On the rear of a microscope's stage stands an upright on which the lamp arm slides up and down. Design this upright. Heights are from the stage; depths run backwards from its front face.

- Lamp and arm: up to 20 N, 128 mm in front of the front face. Under this weight the upright may bend forwards by at most 0.05 mm at the arm's clamp.
- The arm's channel is 42.3 mm wide and bears on the front face.
- A T-nut, 18 mm wide, 6 mm thick and 68 mm long, runs inside and is pulled forwards by an M5 screw and a spring, 600 N together. The screw is at most 214 mm up.
- The nut must stop with its lower end at 76 mm and its upper end at 234 mm. The arm goes on from above. A further M3 x 6 stop screw sits 26 mm up, in the nut's way.
- Stage: M4 screws from below at (±15.5, 12) and (0, 24); 3 mm pins at (±16, 4.5), standing 3.5 mm up.
- Wiped with ethanol.
- 2,000 a year.

One section over the full height, with a T-slot in it, is a natural extrusion. 2,000 columns use almost 500 m a year, which pays for the die. I chose 6063-T6, anodised, 42 mm wide, 30 mm deep and 242 mm high.

The slot is 20 mm wide behind a 10 mm mouth, so the 18 mm nut bears 4 mm on each lip. The lips are 3 mm thick. Spread along the nut, 300 N x 3 mm / (68 x 3² / 6) gives about 9 MPa.

The lamp pulls with 20 N, 144 mm from the section's centre: 2,900 N mm. With the arm at its highest, the column bends 2,900 x 214² / (2 x 70,000 x 66,000) = 0.014 mm.

The lower stop is a screw in the slot's back, put in through the mouth. The further one, at 26 mm, goes in the same way; it catches the nut only if the lower stop is missing and the condenser is off the arm. With the condenser on, it doesn't replace the lower stop: the nut would have to drop 47 mm further to reach it, and the condenser meets the stage after 41 mm. The upper one comes through from the rear, so it can be fitted after the arm has been slid on.

The foot has three M4 threads, and two reamed holes for the pins that set its direction.

The part in CadQuery (millimetres):

```python
"""Column."""

import cadquery as cq

STAGE_Z = 190
COLUMN_H = 242
COLUMN_HALF = 21
LAMP_Z = 396
CLAMP_Z = -20
LAMP_DROP = 62
NUT_BELOW = 48
NUT_ABOVE = 20
LAMP_RISE = 28
COLUMN_SCREWS, COLUMN_STOPS = [(-15.5, 12), (15.5, 12), (0, 24)], (LAMP_Z - STAGE_Z + CLAMP_Z - NUT_BELOW - LAMP_DROP - 2.75, 26)
COLUMN_PINS = [(-16, 4.5), (16, 4.5)]
PITCH = {2: 0.4, 3: 0.5, 4: 0.7, 5: 0.8}

TOP_STOP = (0, LAMP_Z - STAGE_Z + CLAMP_Z + NUT_ABOVE + LAMP_RISE + 1.5)


def holes(body, plane, points, *steps):
    """A stepped hole of (diameter, depth) from each point, along the plane's normal."""
    for d, depth in steps:
        body = body.cut(plane.pushPoints(points).circle(d / 2).extrude(depth))
    return body


def tapped(body, plane, points, d, depth):
    return holes(body, plane, points, (d, depth), (d - PITCH[d], depth + 3 * PITCH[d]))


def mirrored(*points):
    """An outline from its right half."""
    return cq.Workplane("XY").polyline([*points, *[(-x, y) for x, y in reversed(points)]]).close()


COLUMN_SECTION = [(10, 10), (10, 3), (5, 3), (5, 0), (COLUMN_HALF, 0), (COLUMN_HALF, 20), (13, 30)]

bottom = cq.Workplane("XY")
channel = cq.Workplane("ZX", origin=(0, 10, 0))
rear = cq.Workplane("XZ", origin=(0, 30, 0))

column = mirrored(*COLUMN_SECTION).extrude(COLUMN_H).edges("|Z").fillet(0.5)
column = tapped(column, bottom, COLUMN_SCREWS, 4, 13)
column = tapped(column, channel, [(z, 0) for z in COLUMN_STOPS], 3, 8)
column = holes(column, rear, [TOP_STOP], (3.4, 12), (3, 20))
column = holes(column, bottom, COLUMN_PINS, (3.03, 5))

result = column
```
